- Closes one end of a converter's case on a drone and lets its cooling air through.
- Datum: the case's axis at its end face.
- Case: square aluminium tube, 60 mm outside with 8 mm corners, wall 1.5 mm.
- The converter's end lies 3 mm inside the case. It has M4 threads, 10 mm deep, 23 mm above and below the axis, and a round air opening of 38 mm on the axis.
- Air: 0.012 m³/s, in at one end of the case and out at the other.
- Nothing thicker than 6 mm may get in.
- The corners are within reach of hands and leads, so they must not be sharp.
- Outdoors, drizzle and dust; no load beyond handling.
- 200 needed a year.

At 200 a year the cap is milled from 6061 flat bar: first face, slots and rounded rim, then the back.

Outside it continues the case, 60 mm square and 10 mm thick, with a 2.5 mm round on the front edge. A 56.6 mm spigot enters the tube by 3 mm, just to the converter's end, and centres the cap with 0.2 mm of play a side. Two M4 × 20 screws go through 13 mm of cap and 7 mm into the converter, so they hold the case as well.

Five slots of 42 × 5 mm keep out anything thicker than 5 mm. Together they open 1,020 mm², so the air passes at about 12 m/s. Behind them a 48 × 37 mm pocket leaves a face of only 2.5 mm. It lets the air spread from the 38 mm opening to all five slots, and it takes weight out. The screws stand above and below the pocket, in full thickness. Their heads set the size of the front round: an M4 button head, 7.6 mm across, reaches 26.8 mm from the axis, and the 2.5 mm round keeps the face flat to 27.5 mm. A 5 mm round would end the flat face at 25 mm, so 1.8 mm of the head would overhang and tightening would bend the screw.

The model, in FreeCAD:

```python
"""Converter cap."""

import FreeCAD as App
import Part
from FreeCAD import Vector

CLEAR = {3: 3.4, 4: 4.5, 5: 5.5, 6: 6.6, 8: 9}
CONVERTER = 60
CONVERTER_WALL = 1.5
CAP_T = 10
CAP_SCREWS, CAP_FACE = [(0, -23), (0, 23)], 2.5


def rounded(w, h, r, z, height):
    """A centred block from z upwards, with its upright edges rounded."""
    block = Part.makeBox(w, h, height, Vector(-w / 2, -h / 2, z))
    upright = [e for e in block.Edges if abs(e.CenterOfMass.z - (z + height / 2)) < 0.01]
    return block.makeFillet(r, upright)


def slot(length, width, y, z, height):
    """A round-ended slot along x, from z upwards."""
    r = width / 2
    x = length / 2 - r
    wire = Part.Wire([
        Part.LineSegment(Vector(-x, y - r, z), Vector(x, y - r, z)).toShape(),
        Part.Arc(Vector(x, y - r, z), Vector(x + r, y, z), Vector(x, y + r, z)).toShape(),
        Part.LineSegment(Vector(x, y + r, z), Vector(-x, y + r, z)).toShape(),
        Part.Arc(Vector(-x, y + r, z), Vector(-x - r, y, z), Vector(-x, y - r, z)).toShape(),
    ])
    return Part.Face(wire).extrude(Vector(0, 0, height))


inside = CONVERTER - 2 * CONVERTER_WALL - 0.4
part = rounded(CONVERTER, CONVERTER, 8, 0, CAP_T)
top = [e for e in part.Edges if e.CenterOfMass.z > CAP_T - 0.01]
part = part.makeFillet(2.5, top)  # small enough to leave the screw heads a full flat seat
part = part.fuse(rounded(inside, inside, 6.5, -3, 3)).removeSplitter()
for x, y in CAP_SCREWS:
    part = part.cut(Part.makeCylinder(CLEAR[4] / 2, CAP_T + 3, Vector(x, y, -3)))
part = part.cut(rounded(48, 37, 6, -3, CAP_T + 3 - CAP_FACE))
for k in range(-2, 3):  # the converter's cooling air
    part = part.cut(slot(42, 5, 7.5 * k, CAP_T - CAP_FACE, CAP_FACE))

result = part.removeSplitter()
Part.show(result)
```
